Under a boat's deck, round a hatch, runs a rain gutter. We need its forward wall on the starboard side, one per boat and twelve a year.

Datum: x aft from the bow, y to starboard, z up from the keel. The wall fills the height between the gutter's floor, top at z 1,081, and the 4 mm deck, underside at z 1,096. Its aft face, at x 1,918, also guides water into a drain that leaves through the hull's sloping shoulder, near y 1,030. The inboard end is at y 98, where it meets the next wall.

Two lid hinges stand on the deck above it. Each has two M5 screws at x 1,904: y 272 and 294, and y 814 and 836. Hinge leaves are 4 mm thick. The hatch gasket pushes the lid up with about 1.5 kN, half of it at the hinges. No screw may let water below. Deck, floor and shoulder are aluminium, and salt spray reaches them all.

One solid bar does two jobs here: it walls the gutter and it holds the hinges. I use 25 by 15 flat bar in 6063-T6. The 15 fills the gap between floor and deck exactly, and the 25 puts the screws 11 from one face and 14 from the other.

The four holes are for M5 threads in the bar itself. A 20 long screw passes 4 of leaf and 4 of deck, and has 12 of thread left. Half the gasket's push, shared by four screws, is 750 / 4 = 190 N each before any prying, which is little for M5. No nuts are needed in a place that nobody can reach once the deck is on. The holes run right through the bar and end on the gutter's floor. To keep water that creeps down a screw out of the hull, the bar is welded to both deck and floor without a break, along its forward face and round its inboard end, and leaves and screws are bedded in sealant.

The bar is sawn to about 940 along its lower edge, which is the longer, and 930 along its upper. Its outboard end is cut to the shoulder's slant, so that it can be welded to the plate all round and closes the drain off from the hull.

The part in FreeCAD (millimetres):

```python
"""Starboard payload fore rim."""

import math
import FreeCAD as App
import Part
from FreeCAD import Vector

HALF_BEAM = 1245
SHEER_Z = 960
DECK_Z = 1100
SHEER = [(850, 910), (1750, 1135, 5000), (2900, 1200)]  # the stretch abreast of the rim
SHOULDER_RULE = Vector(170, -75, 136)
PLATE = 4
UNDER_DECK = DECK_Z - PLATE
LANDING = 10
PAYLOAD_HATCH = (1930, 135)  # fore inboard corner
RIM_IN = 12
RIM_OUT = 37
GUTTER_H = 15
DECK_HINGE = dict(hole=(26, 11), d=5)
HINGE_YS = (283, 825)


def shoulder_body():
    """The body behind the shoulder plate: a cylinder that is straight along the rule."""
    rule = Vector(SHOULDER_RULE).normalize()
    before, at, after = [Vector(p[0], p[1], SHEER_Z) for p in SHEER]
    a, b = (at - before).normalize(), (after - at).normalize()

    # The landing line runs parallel to the sheer, inboard of it
    left = Vector(-a.y - b.y, a.x + b.x, 0)
    corner = at - left * (LANDING / (1 + a.dot(b)))
    reach = (SHEER[1][2] - LANDING) * math.tan(a.getAngle(b) / 2)

    # Both legs as seen along the rule
    u = (a - rule * a.dot(rule)) * reach
    v = (b - rule * b.dot(rule)) * reach
    half = u.getAngle(v) / 2
    radius = round(min(u.Length, v.Length) / math.tan(half), -1)
    inward = (v.normalize() - u.normalize()).normalize()
    centre = corner + inward * (radius / math.cos(half))
    return Part.makeCylinder(radius, 3000, centre - rule * 1500, rule)


def fore_rim():
    """A length of flat bar round a gutter; the end that reaches the shoulder is sawn to its slant."""
    x, y = PAYLOAD_HATCH
    z = UNDER_DECK - GUTTER_H
    bar = Part.makeBox(RIM_OUT - RIM_IN, HALF_BEAM - (y - RIM_OUT), GUTTER_H,
                       Vector(x - RIM_OUT, y - RIM_OUT, z))
    bar = bar.common(shoulder_body())
    along, aside = DECK_HINGE["hole"]
    holes = [Part.makeCylinder(DECK_HINGE["d"] / 2, GUTTER_H + 2,
                               Vector(x - along, hinge_y + side * aside, z - 1))
             for hinge_y in HINGE_YS for side in (-1, 1)]
    return bar.cut(holes)


result = fore_rim()
Part.show(result)
```
